In a ball feeder, a rotor carries 40 mm balls (up to 40.6) in four pockets to a drop hole. Your part covers that hole, so that only the ball in the pocket falls and the heap above stays out.

Datum: rotor axis, z up, hole toward +y.

- Hole: 43 mm, at (0, 46). A ball in a pocket rests on z = 240.
- Rotor: deck z = 267, dish rising to z = 279 at r = 100. A crown of r = 15.5 rises to z = 290 at the centre.
- Wall round it: inside radius 109.3 at z = 282, 110.3 from z = 288 to 296, 113 above that.
- Fixing: two bosses, tops at z = 293, at (±44, 94.3), for 2.9 mm screws from above.

A ball only half in its pocket gets pushed against your part with up to 11 N. It must get past without breaking anything. Balls must not come to rest on top, also when the whole feeder is tilted by up to 12° forward or back (toward the hole). 20,000 a year, indoors.

Three heights settle the front edge. A seated ball reaches z = 280.6 at most, so the underside starts at z = 282. A spare ball on the deck has its centre at z = 287. The 2 mm edge meets it 3 to 5 mm below that and lifts it aside, not down into the pocket.

From the edge, at y = 20, the roof rises rearward as part of a cone with a 15° slope, so balls roll off its top toward the rotor. With the feeder tilted back by 12°, 3° of that slope is left, on which a ball still rolls. The outline follows the wall at a radius of 108.8 mm, which leaves about 0.5 mm at the level of the edge, too little for a ball to wedge in.

The only fixings are the two screws near the wall, some 74 mm behind the front edge. The 2 mm plate overhangs them and springs up when a half-seated ball pushes. Polypropylene, injection moulded, stands such bending many times over.

The screws sit in wells of 6.4 mm, so their heads stay below the roof and stop no ball.

CAD program (FreeCAD, mm):

```python
"""Baffle, drawn on the rotor's axis with z = 0 at the underside of its front edge, which is z = 282 in the brief."""

import math
import FreeCAD as App
import Part
from FreeCAD import Vector

THIN_WALL = 2.0
DRAFT = 1.0
CLEAR_D = 3.2
BAFFLE_Z, BAFFLE_FRONT, BAFFLE_APEX_Y, BAFFLE_SLOPE, BAFFLE_R = 282, 20, 140, 15, 108.8  # a cone that sheds balls, its edge flaring into the wall
BAFFLE_SEAT, BAFFLE_SCREW_R, BAFFLE_SCREW_ANGLES, BAFFLE_WELL_D = 293, 104, (65, 115), 6.4


def polar(radius, angle):
    return radius * math.cos(math.radians(angle)), radius * math.sin(math.radians(angle))


def lean(length, draft=DRAFT):
    """How far a drafted face moves sideways over that length."""
    return abs(length) * math.tan(math.radians(draft))


BAFFLE_SCREWS = [polar(BAFFLE_SCREW_R, angle) for angle in BAFFLE_SCREW_ANGLES]


def posts(places, root, tip, diameter):
    """Bosses or core pins along z, root above tip: the diameter holds at the tip and grows toward the root."""
    height = root - tip
    return [Part.makeCone(diameter / 2, diameter / 2 + lean(height), height, Vector(x, y, tip)) for x, y in places]


def pins(places, start, end, diameter):
    """Straight pins or pin holes along z."""
    return [Part.makeCylinder(diameter / 2, end - start, Vector(x, y, start)) for x, y in places]


def baffle_roof(depth):
    """All that lies under the baffle's conical roof, or under a surface depth below it."""
    bottom = -5
    height = THIN_WALL - depth + lean(BAFFLE_APEX_Y - BAFFLE_FRONT, BAFFLE_SLOPE) - bottom
    return Part.makeCone(height / math.tan(math.radians(BAFFLE_SLOPE)), 0, height, Vector(0, BAFFLE_APEX_Y, bottom))


def baffle_plan(corner):
    """The overlap of the wall's circle and the front edge's circle, with its two corners rounded."""
    front_r = BAFFLE_APEX_Y - BAFFLE_FRONT - 0.1
    wall_in, front_in = BAFFLE_R - corner, front_r - corner
    # centre of the right corner's round
    y = (wall_in ** 2 - front_in ** 2 + BAFFLE_APEX_Y ** 2) / (2 * BAFFLE_APEX_Y)
    x = math.sqrt(wall_in ** 2 - y ** 2)
    # where the round meets the two circles
    wall_x, wall_y = x * BAFFLE_R / wall_in, y * BAFFLE_R / wall_in
    front_x = x * front_r / front_in
    front_y = BAFFLE_APEX_Y + (y - BAFFLE_APEX_Y) * front_r / front_in
    wall_right, wall_left = Vector(wall_x, wall_y, 0), Vector(-wall_x, wall_y, 0)
    front_right, front_left = Vector(front_x, front_y, 0), Vector(-front_x, front_y, 0)
    arcs = [
        Part.Arc(wall_right, Vector(0, BAFFLE_R, 0), wall_left),
        Part.Arc(wall_left, Vector(-x - corner, y, 0), front_left),
        Part.Arc(front_left, Vector(0, BAFFLE_APEX_Y - front_r, 0), front_right),
        Part.Arc(front_right, Vector(x + corner, y, 0), wall_right),
    ]
    return Part.Face(Part.Wire([arc.toShape() for arc in arcs]))


seat, top = BAFFLE_SEAT - BAFFLE_Z, BAFFLE_SEAT - BAFFLE_Z + 12
wells = [post.common(baffle_roof(THIN_WALL / 2)) for post in posts(BAFFLE_SCREWS, top, seat, BAFFLE_WELL_D + 2.6)]

baffle = baffle_plan(3).extrude(Vector(0, 0, 40))
baffle = baffle.common(baffle_roof(0)).cut(baffle_roof(THIN_WALL))
baffle = baffle.multiFuse(wells).removeSplitter()
for cutter in posts(BAFFLE_SCREWS, top, seat + THIN_WALL, BAFFLE_WELL_D) + pins(BAFFLE_SCREWS, seat, top, CLEAR_D):
    baffle = baffle.cut(cutter)

result = baffle.removeSplitter()
Part.show(result)
```
